Inside a pole-mounted oil transformer, three coil units stand one above another in a rack that is lowered into a round tank. This is the rack's corner post. Heights count from the tank floor, x and y from the tank's axis.

- It stands on the floor and carries the top plate at 845 mm.
- Coil units 384 mm wide slide in from the front, centred on the axis.
- Shelf channels lie against its face at x = 195, running from y = -75 to 75. They are 20 mm deep, with their tops at 20, 300 and 580 mm.
- A foot bar, 16 mm high, lies against its face at y = -75.
- The tank wall is at radius 272.5 mm.
- The active part, 2200 N, hangs on four posts from the top plate, which is hoisted by two eyes. They stand close to two diagonally opposite posts.
- It is oven-dried, then filled with oil under vacuum, so nothing may trap air.
- 4,000 a year.

The post needs two flat faces at right angles, one for the shelves and one for the foot bar. Equal angle, 40 × 40 × 3 mm, has both as it comes from the mill, so the only work is sawing it to 845 mm. It is mild steel, because everything on it is welded.

Load doesn't decide the section. At worst the two posts beside the eyes take all the weight in hoisting. That puts 2200 / 2 = 1100 N on 231 mm², or 4.8 MPa. The second leg is there for stiffness, as a flat bar 3 mm thick would bend easily across its thin side between shelves.

The angle's corner sits at x = 195, y = -75. One leg runs back along the shelf channels and gives each a 40 mm seat. The other points outward, so the units keep 3 mm of room on each side. Its far edge is 247 mm from the axis, almost 26 mm clear of the wall.

An open section also drains and fills freely, where a tube shut between floor and plate would hold air. Turned about its length, the same piece fits all four corners.

CAD program (build123d, mm):

```python
"""Upright. Its origin is the angle's outer corner at the foot, which sits on the tank floor at x = 195, y = -75.
FLOOR_Z and RACK_TOP count from the tank's lower edge, 25 below the floor."""

from math import radians, sin, tan
from build123d import *

FLOOR_Z = 25
RACK_TOP = 870
SECTION_W = 40
SECTION_T = 3


def outline(points, plane=Plane.XY):
    """A closed outline through (u, v) or (u, v, corner radius)."""
    corners = []
    for before, point, after in zip([points[-1], *points], points, [*points[1:], points[0]]):
        here = Vector(point[:2])
        back, on = (Vector(before[:2]) - here).normalized(), (Vector(after[:2]) - here).normalized()
        radius, half = (point[2] if len(point) > 2 else 0), radians(back.get_angle(on)) / 2
        crown = here + (back + on).normalized() * (radius / sin(half) - radius) if radius else None
        corners.append((here + back * (radius / tan(half)), crown, here + on * (radius / tan(half))))
    with BuildSketch(plane) as sketch:
        with BuildLine():
            for (start, crown, end), following in zip(corners, [*corners[1:], corners[0]]):
                if crown is not None:
                    ThreePointArc(start, crown, end)
                if (following[0] - end).length > 1e-6:
                    Line(end, following[0])
        make_face()
    return sketch.sketch


w, t = SECTION_W, SECTION_T
with BuildPart() as upright:
    extrude(outline([(0, 0), (w, 0), (w, t), (t, t), (t, w), (0, w)]), RACK_TOP - FLOOR_Z)

result = upright.part
```
